- Two of these mesh so that a claw's two fingers swing equally and oppositely, through 54°.
- Pivots are 101.6 mm apart. One part number should serve both fingers, fitted to equal hubs in mirrored positions.
- Torque through the mesh: 11.4 N m, slow, with stalls.
- Hub, datum the pivot axis: a flat seat 45 mm across, a 25.36 mm pilot 1.5 mm high, and 6-32 threads every 45° at 19.05 mm radius. Four are used, with 7.9 mm screws that may enter 5 mm. Other screw heads fill the pilot's top out to 12.6 mm radius.
- Behind the gear, fixed screw heads reach to 1.5 mm below the seat, between 29 and 48.3 mm radius.
- The gears are on show, on a worn machine where grams count. Indoors, unguarded.
- Yearly need: 2.

Module 0.8 with 127 teeth gives a pitch diameter of exactly 101.6 mm, so two equal gears fit the pivots without profile shift. The mesh force is 11.4 / 0.0508 = 224 N. On a 6.5 mm face, nominal bending is 224 / (6.5 × 0.8 × 0.45) = 96 MPa. 7075-T6 leaves ample margin for stalls.

The blank is turned and milled, then hobbed, with 0.1 mm taken off each tooth for backlash. Both sides are recessed 1.5 mm out to 48.5 mm radius. This saves about 40 g, and the web clears the screw heads behind it while the rim keeps its full face. The 3.5 mm web leaves 4.4 mm of each screw in the hub.

The 25.4 mm bore fits the pilot. Four triangular windows and four 12.7 mm holes lighten the web further. The whole hole pattern is turned a quarter of a tooth pitch from a tooth, so that two equal gears mesh on mirrored hubs. This needs the same face outward on both, and mirrored mounting: a quarter turn is 31.75 teeth, so a gear put on a quarter turn round, or face about, sets the fingers up to half a tooth, 1.4°, out of step. A shallow 1.5 mm drill point in the web's outer face, at 45 mm radius on the middle line of the window at +X, therefore marks each gear: with the fingers set alike, the two gears' points must face outward and mirror each other.

The model, in CadQuery:

```python
"""Gear, about the pivot axis. The hub's side is down, and the web meets the hub's seat at z = 1.5."""

import math
import cadquery as cq

PITCH, WIDTH = 19.05, 38.1
BIG = 12.7
SMALL = 3.6
HUB_R = 9.78  # 0.770 in hub pattern
HUB_SQ = HUB_R * math.sqrt(0.5)
WIDE_SQ = PITCH * math.sqrt(0.5)  # 1.5 in hub pattern
INSET = PITCH - WIDE_SQ
LEAD_IN = 0.4
TEETH, MODULE, PRESSURE_ANGLE, BACKLASH = 127, 0.8, 20, 0.1
GEAR_FACE = 6.5
GEAR_RECESS = 1.5
GEAR_RIM_R = 48.5
GEAR_BORE = 25.4
GEAR_TWIST = 90 / TEETH  # the web's pattern lies a quarter pitch from a tooth, so that two equal gears mesh
WINDOW_APEX, WINDOW_BASE, WINDOW_HALF, WINDOW_R = 26, 42, 15, 3.2
MARK_R, MARK_D, MARK_DEPTH = 45, 1.5, 0.45  # the point of a 118 degree drill


def polar(r, degrees):
    return r * math.cos(math.radians(degrees)), r * math.sin(math.radians(degrees))


def turned(point, degrees):
    c, s = polar(1, degrees)
    return point[0] * c - point[1] * s, point[0] * s + point[1] * c


def gear_outline():
    """Involute teeth; the first stands on +X."""
    pitch_r = TEETH * MODULE / 2
    base_r = pitch_r * math.cos(math.radians(PRESSURE_ANGLE))

    def half_angle(r):
        involute = lambda radius: math.tan(math.acos(base_r / radius)) - math.acos(base_r / radius)
        return math.degrees((math.pi * MODULE / 2 - BACKLASH) / (2 * pitch_r) + involute(pitch_r) - involute(r))

    radii = (pitch_r - 1.25 * MODULE, pitch_r, pitch_r + MODULE)
    outline = cq.Workplane("XY")
    for k in range(TEETH):
        a = 360 * k / TEETH
        rising, falling = ([polar(r, a + s * half_angle(r)) for r in radii] for s in (-1, 1))
        outline = outline.lineTo(*rising[0]) if k else outline.moveTo(*rising[0])
        outline = outline.threePointArc(rising[1], rising[2]).lineTo(*falling[2]).threePointArc(falling[1], falling[0])
    return outline.close()


def gear_window():
    apex = (WINDOW_APEX, 0)
    return (
        cq.Sketch()
        .polygon([apex, (WINDOW_BASE, -WINDOW_HALF), (WINDOW_BASE, WINDOW_HALF), apex])
        .vertices()
        .fillet(WINDOW_R)
        .reset()
    )


GEAR_SPOKE = [(u, s * v) for s in (1, -1) for u, v in ((PITCH + INSET, WIDE_SQ), (PITCH + HUB_SQ, HUB_SQ), (WIDTH - HUB_SQ, HUB_SQ), (PITCH + WIDE_SQ, WIDE_SQ),
                                                     (WIDTH, HUB_R), (WIDTH + INSET, WIDE_SQ), (WIDTH + HUB_SQ, HUB_SQ))]
GEAR_LARGE = [polar(WIDTH, a + GEAR_TWIST) for a in range(45, 360, 90)]
GEAR_SMALL = [polar(PITCH, a + GEAR_TWIST) for a in range(0, 360, 45)] + [turned(p, a + GEAR_TWIST) for a in range(45, 360, 90) for p in GEAR_SPOKE]

gear = gear_outline().extrude(GEAR_FACE)
for z in (0, GEAR_FACE - GEAR_RECESS):
    gear = gear.cut(cq.Workplane("XY", origin=(0, 0, z)).circle(GEAR_RIM_R).extrude(GEAR_RECESS))

holes = (
    cq.Workplane("XY")
    .circle(GEAR_BORE / 2)
    .pushPoints(GEAR_LARGE)
    .circle(BIG / 2)
    .pushPoints(GEAR_SMALL)
    .circle(SMALL / 2)
    .extrude(GEAR_FACE)
)
window = gear_window()
windows = (
    cq.Workplane("XY")
    .placeSketch(*[window.moved(cq.Location((0, 0, 0), (0, 0, 1), a + GEAR_TWIST)) for a in range(0, 360, 90)])
    .extrude(GEAR_FACE)
)
gear = gear.cut(holes).cut(windows)

gear = (
    gear.edges("%CIRCLE")
    .filter(lambda e: abs(e.radius() - GEAR_BORE / 2) < 1e-3 and abs(e.Center().z - GEAR_RECESS) < 1e-3)
    .chamfer(LEAD_IN)
)

# The fitting mark: on a claw's two gears it faces outward, and one mirrors the other
mark = cq.Solid.makeCone(0, MARK_D / 2, MARK_DEPTH, pnt=cq.Vector(*polar(MARK_R, GEAR_TWIST), GEAR_FACE - GEAR_RECESS - MARK_DEPTH))

result = gear.cut(cq.Workplane(obj=mark))
```
